- Holds a small gearing motor on top of a scanner lift.
- Datum: the motor's mounting face, and the top of the 12.7 mm head plate that carries it. The plate can be drilled from below.
- Motor: 22 mm diameter, 105 g, lying flat, with its axis 19.3 above the plate. It has a 12 mm spigot 2 long, and four M2.5 threads 4 deep on a 17 mm circle.
- Its pinion, 27 mm across the tips, begins 6 mm in front of the mounting face and is 6 wide.
- Room: 16 mm to either side of the motor's axis. On one side the pinion's mate, a gear of the same size, has its axis 25 mm from the motor's and level with it. On that side too, a bearing block stands on the plate from 20 mm in front of the mounting face, and comes within 11 mm of the motor's axis.
- Torque 0.029 N m; jolts from driving over soil.
- One a year.

A tooth force of 0.029/0.0125 = 2.3 N and a 105 g motor load this piece very little. What counts is the space in front of the motor. The four M2.5 screws have heads 2.5 mm high, and they stand behind the pinion. With a 3.2 mm wall they end 5.7 mm from the mounting face, 0.3 short of the pinion.

Standard aluminium angle of 31.75 x 19.05 x 3.175 has just that wall. A 26 mm length is sawn off and drilled, with no bending or milling. The tall leg takes the motor, with a 12.1 mm hole for the spigot.

The foot reaches forward under the pinion and stays 2.6 mm below its teeth. It is 19.05 mm long and ends 0.95 mm short of the bearing block, so a wider angle would not fit. Two M3 threads in the foot take screws that come up through the head plate, so no heads or nuts lie near the teeth.

The part in OpenSCAD (millimetres):

```openscad
// Motor angle. Stands on z = 0 with its back on x = 0.

$fn = 96;
eps = 0.01;

T13 = 12.7;
CLEAR = 2.9;     // clear hole for an M2.5 screw
LIFT_HEAD_Z = 326;
LIFT_TOP = LIFT_HEAD_Z + T13;
WORM_Z = 358;
ANGLE_H = 31.75;
ANGLE_W = 19.05;
ANGLE_WALL = 3.175;
ANGLE_L = 26;
MOTOR_Z = WORM_Z - LIFT_TOP;
MOTOR_BORE = 12.1;
MOTOR_CIRCLE = 17;
TAP = 3;

ANGLE_SCREWS = [for (y = [-7, 7]) [10, y]];


// A hole through one wall, from z = 0 up.
module hole(d) {
    translate([0, 0, -eps])
        cylinder(d = d, h = ANGLE_WALL + 2 * eps);
}

module angle() {
    rotate([90, 0, 0])
        linear_extrude(ANGLE_L, center = true)
            polygon([
                [0, 0], [ANGLE_W, 0], [ANGLE_W, ANGLE_WALL],
                [ANGLE_WALL, ANGLE_WALL], [ANGLE_WALL, ANGLE_H], [0, ANGLE_H]
            ]);
}

difference() {
    angle();

    // motor
    translate([0, 0, MOTOR_Z])
        rotate([0, 90, 0]) {
            hole(MOTOR_BORE);
            for (a = [45 : 90 : 315])
                rotate([0, 0, a])
                    translate([MOTOR_CIRCLE / 2, 0, 0])
                        hole(CLEAR);
        }

    // screws in the foot
    for (at = ANGLE_SCREWS)
        translate(at)
            hole(TAP);
}
```
